Please design a bladed rotor disc for a turbomolecular pump. Two identical ones follow the inlet disc, where the gas is still thin and its volume large, so open passages matter more than compression. Each pump takes two, which makes 3,000 a year.

The rotor turns clockwise, seen from the inlet above, at 49,200 rpm and up to 90 °C in high vacuum. The blades must knock molecules downward.

Heights start at the disc's lower end, which rests on the disc below. The next disc rests on yours at 15 mm. The shaft's seat is 23.58 mm, for a shrink fit with 0.08 mm interference. Under the upper of the two discs, the seat's last 1 mm tapers to 23.08 mm.

Fixed blade rings lie within 1 to 7 mm and again from 16 mm up. Their bore is 60 mm, their blades start at 35 mm radius and slope 33° the other way. The fixed spacer round your disc has a bore of 152 mm. Keep 1 mm from everything fixed.

Thin gas calls for long, fairly steep blades: 28 of them, 7 mm high at 34°, from 35 mm radius out to 75. They fill heights 8 to 15, which leaves at least 1 mm to the fixed blades on both sides, and 1 mm to the spacer. Below them a 44 mm hub passes through the fixed ring's bore and lengthens the shrink fit to 13.9 mm, the full 15 less the bore's chamfers, or to 13.4 mm where the seat tapers.

At speed each blade pulls on its root with 2,810 × 5,152² × (0.075² − 0.035²) / 2 = 164 MPa, before any bending. Aluminium 7075-T6 is light and strong enough for that at 90 °C.

The blank is turned, then the gaps are milled on five axes. As a separate disc it lets the cutter follow the slope freely, with no neighbour in the way.

The cutter also limits the number of blades. With 28 blades, 0.9 mm thick, the gap ends in a round root 3.7 mm wide. With 36 it would be 2.6 mm, a slender tool for a cut 7 / sin 34° = 12.5 mm deep.

CAD program (CadQuery, mm):

```python
"""Upper disc."""

import math
import cadquery as cq

TIP_D = 150
HUB_D = 44
GAP = 1
SEAT_D = 23.5
STATOR_H = 6
height, blades, slope, root, thickness = 7, 28, 34, 35, 0.9  # height, blades, slope, root radius, thickness at the tip

under = STATOR_H + 2 * GAP
top, hub, seat = under + height, HUB_D / 2, SEAT_D / 2
middle = under + height / 2

disc = (
    cq.Workplane("XZ")
    .polyline([
        (seat + 0.6, 0), (hub, 0), (hub, under), (TIP_D / 2, under), (TIP_D / 2, top),
        (seat + 0.5, top), (seat, top - 0.5), (seat, 0.6),
    ])
    .close()
    .revolve(360, (0, 0), (0, 1))
)

# The room between two blades, a vee with a round root
slope, half = math.radians(slope), math.pi / blades
way = cq.Vector(0, -math.cos(slope), math.sin(slope) * math.cos(half)).normalized()
sine = math.sin(slope) * math.sin(half)
cosine = math.sqrt(1 - sine**2)
apex = thickness / 2 / sine
flare = sine / cosine * (TIP_D / 2 + 5 - apex)
reach = (root - apex) / (1 - sine)  # from the apex to the centre of the round root
round_x, round_y = apex + reach * cosine**2, reach * cosine * sine

gap = (
    cq.Workplane(cq.Plane(origin=(0, 0, middle), xDir=(1, 0, 0), normal=way))
    .moveTo(round_x, -round_y)
    .lineTo(TIP_D / 2 + 5, -flare)
    .lineTo(TIP_D / 2 + 5, flare)
    .lineTo(round_x, round_y)
    .threePointArc((root, 0), (round_x, -round_y))
    .close()
    .extrude(2 * height / math.sin(slope) + 10, both=True)
    .intersect(cq.Workplane("XY", origin=(0, 0, middle)).box(2 * TIP_D, 2 * TIP_D, height + 0.2))
)

for i in range(blades):
    disc = disc.cut(gap.rotate((0, 0, 0), (0, 0, 1), i * 360 / blades))

result = disc
```
